Purpose: to hold a stepper motor beside the edge of a printer's top plate, with its belt running forwards along that edge. Datum: the motor's axis, on its mounting face, which is flush with the plate's edge.

- Motor: NEMA 17, 0.36 kg, body 42.3 square, four M3 on a 31 mm square, pilot 22 × 2. It lies on the inboard side.
- Plate edge: 10 mm thick, its middle 9.5 mm below the axis, with M4 threads 30 and 46 mm in front of it.
- Pulley: its flange begins 5.65 mm outboard. The belt's near edge is 7.5 mm outboard, and its runs pass up to 8.5 mm above and below the axis, across the plate's threads.
- Load: 72 N belt pull, 12 mm outboard.
- Room behind the axis: 22.5 mm.
- 400 a year.

Plate edge and motor face share one plane, so a flat cheek can lie on both. The pulley's flange starts 5.65 mm out, which caps the thickness; 5 mm leaves 0.65 mm free. It is milled from 6061-T6.

The outline is a 43 mm square for the motor, with an arm 14 mm high that reaches forwards along the plate's edge. A 22.1 mm bore with a chamfered mouth centres the motor's pilot.

The belt passes over the arm's two M4 screws, only 2.5 mm outside the cheek. A cap head is 4 mm high and would hit it, so these holes are countersunk. The motor's own screws lie clear of the belt and keep plain holes.

The belt's pull bends the arm both ways, with about 0.7 N·m each. On a section of 14 × 5 mm that is 12 + 4 MPa, and less than twice that at a countersink, so the arm could be slimmer if only strength counted.

The model, in build123d:

```python
"""Motor cheek."""

import math
from collections import namedtuple
from build123d import *

PLATE_T, TOP = 10, 342
UNDER = TOP - PLATE_T
BLOCK_H = 13
MOTOR_HOLES = 31
MOTOR_PILOT = 22
Drive = namedtuple("Drive", "pitch teeth width land tooth back face flange lip hub")
HTD3 = Drive(3, 16, 9, 0.38, 1.17, 0.85, 10.3, 18, 1.2, 12)
BELT_R = HTD3.pitch * HTD3.teeth / (2 * math.pi)
BELT_BACK = BELT_R + HTD3.back
BEAM_Z = TOP + BLOCK_H
Y_BELT_Z = BEAM_Z - BELT_BACK
Y_BELT_LENGTH = 720
Y_IDLER_Y = 40
Y_SHAFT_Y = Y_IDLER_Y + (Y_BELT_LENGTH - HTD3.pitch * HTD3.teeth) / 2
CHEEK_T = 5
CHEEK_SCREW_Y = (330, 346)
MOTOR_CORNERS = [(i * MOTOR_HOLES / 2, j * MOTOR_HOLES / 2) for i, j in ((-1, -1), (1, 1), (1, -1), (-1, 1))]
PX = (1, 0, 0)
NX = (-1, 0, 0)
BASE = (Align.CENTER, Align.CENTER, Align.MIN)
CLEAR = {2: 2.4, 2.5: 2.9, 3: 3.4, 4: 4.5, 5: 5.5, 6: 6.6}  # ISO 273 medium


def facing(point, way, x=None):
    return Plane(point, x_dir=x, z_dir=way).location


def patch(x0, x1, y0, y1, r=0, mode=Mode.ADD):
    with Locations(((x0 + x1) / 2, (y0 + y1) / 2)):
        RectangleRounded(x1 - x0, y1 - y0, r, mode=mode) if r else Rectangle(x1 - x0, y1 - y0, mode=mode)


def round_at(sketch, radius, *points):
    fillet([min(sketch.vertices(), key=lambda v: math.dist((v.X, v.Y), p)) for p in points], radius)


def boss(d, length, way, *points, mode=Mode.ADD):
    with Locations(*[facing(p, way) for p in points]):
        Cylinder(d / 2, length, align=BASE, mode=mode)


def hole(d, depth, way, *points):
    boss(d, depth, way, *points, mode=Mode.SUBTRACT)


def mouth(d, wide, way, *points):
    """A countersink or lead-in of 90 degrees."""
    with Locations(*[facing(p, way) for p in points]):
        Cone(wide / 2, d / 2, (wide - d) / 2, align=BASE, mode=Mode.SUBTRACT)


def countersunk(d, depth, way, *points):
    hole(CLEAR[d], depth, way, *points)
    mouth(CLEAR[d], 2.24 * d, way, *points)


CHEEK_Z = TOP - PLATE_T / 2


def cheek_arm():
    """The arm by which a cheek lies on the top plate's edge; the origin is on the Y drive's axis."""
    patch(CHEEK_SCREW_Y[0] - 8 - Y_SHAFT_Y, 0, *CHEEK_ARM_Z)


CHEEK_ARM_Z = (UNDER - 2 - Y_BELT_Z, TOP + 2 - Y_BELT_Z)
CHEEK_HOLES = [(y - Y_SHAFT_Y, CHEEK_Z - Y_BELT_Z) for y in CHEEK_SCREW_Y]

half = 21.5
with BuildPart() as cheek:
    with BuildSketch(Plane.YZ) as outline:
        cheek_arm()
        RectangleRounded(2 * half, 2 * half, 2)
        round_at(outline, 2.2, *[(-half, z) for z in CHEEK_ARM_Z])
    extrude(amount=-CHEEK_T)
    hole(MOTOR_PILOT + 0.1, CHEEK_T, NX, (0, 0, 0))
    mouth(MOTOR_PILOT + 0.1, MOTOR_PILOT + 0.9, NX, (0, 0, 0))
    hole(CLEAR[3], CHEEK_T, NX, *[(0, y, z) for y, z in MOTOR_CORNERS])
    countersunk(4, CHEEK_T, PX, *[(-CHEEK_T, y, z) for y, z in CHEEK_HOLES])

result = cheek.part
```
